A 74 kg radiator is stored and trucked lying on a long edge. This part is one of two runners beneath it. It also holds the fins' pitch, and on site a stay from the tank is welded to its end.

Datum: the floor for height, the first fin's mid-plane for length.
- Six fins at 0 to 275 mm, 55 mm apart. Their lower edges lie 6 mm above the floor.
- Each edge is a flat rim 2.4 mm thick. The flat reaches up to 19.5 mm above the floor, where the oil space begins.
- Tank wall at -115 mm. The end must come within 70 mm of it and leave at least 20 mm free.
- Load: 363 N, spread over the six fins.
- It gets slid endways over truck beds.
- It is welded to both sheets of each rim.
- 6,000 a year.

I fold a strip of 2.5 mm DC01 into an angle with 27 mm legs and lay it ridge up. It stands on two edges, so it cannot roll, and thin sheet gains height without the mass of solid bar. The ridge, rounded by the bend, tops out at 18.8 mm, just inside the rim's flat.

The flat blank is pierced and cut in one die, then folded with an inside radius of one thickness. The notches run right through the bend. They are 2.6 mm wide for the 2.4 mm rim, and their floors carry the fins 6 mm up. Each sheet is lapped on about 88 mm².

The strap runs from -85 to 285 mm, so its nose stops 30 mm short of the tank wall. Over the last 55 mm the legs narrow to 7 mm. That lifts the underside of the nose, so it rides over steps when the radiator is slid. Corners are rounded 2 mm and the outline's cut edges broken 0.25 mm.

The part in build123d (millimetres):

```python
"""Tie strap. A strip folded square along x, with the first fin at 0; its legs run to +y and +z.

The origin is on the unrounded ridge, which in use is up, 20.9 mm above the floor.
"""

from math import sqrt
from build123d import *

FINS = 6
FIN_PITCH = 55
BANK = (FINS - 1) * FIN_PITCH
SHEET = 1.2
NOTCH = 2 * SHEET + 0.2  # one for each rim: it sets the pitch and laps the weld
SEAT_Z = 6  # from the strap's underside to the floors of its notches
TIE_END = BANK + 10
TIE_BREAK = 0.25  # the cut edges are brushed
TIE_T = 2.5
TIE_BEND_R = 2.5
TIE_LEG = 27
TIE_REACH = 85
TIE_TAPER = 55
TIE_TIP = 7
TIE_R = 2
TIE_RIDGE = (TIE_LEG + TIE_T) / sqrt(2)  # the legs' outer faces would meet at this height
TIE_NOTCH = (TIE_RIDGE - SEAT_Z) * sqrt(2)  # down each leg
FIN_YS = [i * FIN_PITCH for i in range(FINS)]


def tie_corners():
    """One leg of the tie strap: along the bank, and down from the ridge."""
    return [(-TIE_REACH, TIE_TIP), (TIE_TAPER - TIE_REACH, TIE_LEG), (TIE_END, TIE_LEG)]


with BuildPart() as strap:
    with BuildSketch(Plane.YZ.offset(-TIE_REACH)):
        with BuildLine():
            FilletPolyline((TIE_LEG, 0), (0, 0), (0, TIE_LEG), radius=TIE_BEND_R + TIE_T)
            offset(amount=TIE_T, side=Side.RIGHT)
        make_face()
    extrude(amount=TIE_REACH + TIE_END, dir=(1, 0, 0))
    for leg in (Plane.XY, Plane.XZ):
        with BuildSketch(leg) as plan:
            Polygon((-TIE_REACH, 0), (TIE_END, 0), *reversed(tie_corners()), align=None)
            fillet([v for v in plan.vertices() if v.Y > 0], TIE_R)
        extrude(amount=TIE_LEG, both=True, mode=Mode.INTERSECT)
    skins = strap.faces().sort_by(SortBy.AREA)[-6:]  # both sides of the legs and the ridge
    chamfer([e for e in strap.edges() if sum(e in skin.edges() for skin in skins) == 1], TIE_BREAK)
    with Locations([(at, 0) for at in FIN_YS]):
        Box(NOTCH, 2 * TIE_NOTCH, 2 * TIE_NOTCH, mode=Mode.SUBTRACT)

result = strap.part
```
